Rainwater that stands on a robot's deck must not reach the filter joint above an air opening. The part lifts that joint: it sits on the 4 mm deck of aluminium 5052, round a 56 mm hole, with a 60 mm fan hung below and a 64 mm square filter guard above. Both are held by M4 screws on a 50 mm square; the fan's reach 6 mm above the deck's top and the guard's 6 mm down into the part. The filter's cover starts 1 mm over the part and is 10 mm high. To be changed, it lifts 4 mm and slides out under an edge 34 mm above the deck. It works outdoors from −25 to 50 °C, and 300 are needed a year.

The height has two bounds. The screws from above and below share the same four holes and take 6 mm each, so the part must be more than 12 mm high. The filter's way out allows 34 − 1 − 10 − 4 = 19 mm. I take 15 mm plate, which keeps 3 mm between the screw tips and 4 mm over the sliding filter.

It is laser-cut from aluminium 5052, like the deck, and welded to it all round, so there is no lower joint to leak. The outline is 64 mm square to match the guard, with 5 mm corner radii. The 56 mm bore continues the deck's hole and leaves a wall of 4 mm at the middle of each side. The M4 threads run right through in the thicker corners, their axes 7 mm from the outer faces.

The part in CadQuery (millimetres):

```python
"""Vent collar. Welded to the deck all round, it keeps the filter's joint clear of water. The fan hangs under the deck: the front one blows in, the rear one out."""

import cadquery as cq

BOTH = (-1, 1)
VENT_FAN = (60, 25, 50, 4)
VENT_D = 56
VENT_COLLAR = (64, 15)
VENT_HOLES = [(x * VENT_FAN[2] / 2, y * VENT_FAN[2] / 2) for x in BOTH for y in BOTH]


def vent_frame(size, thick, hole):
    return (
        cq.Workplane("XY")
        .box(size, size, thick, centered=(True, True, False))
        .edges("|Z")
        .fillet(5)
        .faces(">Z")
        .workplane(origin=(0, 0, thick))
        .hole(VENT_D)
        .pushPoints(VENT_HOLES)
        .hole(hole)
    )


result = vent_frame(*VENT_COLLAR, VENT_FAN[3])
```
